- Carries the rating data of an outdoor high-voltage switch for its whole life, readable from close by.
- Sits on a steel bracket whose front is 122 mm wide over its bends and 78 mm high. The bends are rounded to 3 mm outside, so 116 mm of the width are flat. Datum: the middle of that face.
- The bracket has four holes of 2.5 mm at ±54.5 mm across and ±35 mm up and down, for rivets of 2.4 mm with 5 mm heads.
- A carrying handle hangs above, down to 55 mm over the datum.
- Sun, rain, salt air, -40 to +40 °C. No load but wind and cleaning.
- 600 a year.

The plate has to stay legible and must not rust from its edges or holes, so I take aluminium 5052-H32, painted black. Paint alone would leave it blank, without the rating data, so these are engraved through the paint to the bare metal, in letters at least 3 mm high, before the plate is riveted on. The letters stand out bright on black, have no ink to fade, and can't rust, since the bare metal is aluminium. At 600 a year laser cutting needs no tool, and the four holes come in the same cut.

It is as large as the bracket's front, 122 x 78 mm, which gives the most room for text and leaves no edge standing out past the bracket. That keeps it well below the handle. 1 mm is enough, because the bracket backs it, all but the last 3 mm at each side, which stand free over the rounded bends; so short an overhang bears wind and cleaning. The holes are 2.5 mm, like the bracket's, at ±54.5 and ±35 mm. The nearest edge is 4 mm from a hole's centre, so a 5 mm rivet head lies wholly on the plate with 1.5 mm to spare. The corners are rounded to 1.5 mm so that they don't catch hands or rags.

The part in FreeCAD (millimetres):

```python
"""Nameplate."""

import FreeCAD as App
import Part
from FreeCAD import Vector

NAMEPLATE = (122, 78, 15)
LABEL_T = 1
LABEL_MARGIN = 6.5
RIVET_HOLE = 2.5


def drill(shape, d, *places):
    """Through holes along z."""
    holes = [Part.makeCylinder(d / 2, LABEL_T + 2, Vector(x, y, -1)) for x, y in places]
    return shape.cut(holes)


def label_rivets(size):
    return [(sx * (size[0] / 2 - LABEL_MARGIN), sy * (size[1] / 2 - 4)) for sx in (-1, 1) for sy in (-1, 1)]


def label(wide, high, rivets):
    plate = Part.makeBox(wide, high, LABEL_T, Vector(-wide / 2, -high / 2, 0))
    corners = [e for e in plate.Edges if abs(e.BoundBox.ZLength - LABEL_T) < 0.01]
    plate = plate.makeFillet(1.5, corners)
    return drill(plate, RIVET_HOLE, *rivets)


# After painting, the rating data are engraved just through the paint, so they have no shape here
result = label(*NAMEPLATE[:2], label_rivets(NAMEPLATE))
Part.show(result)
```
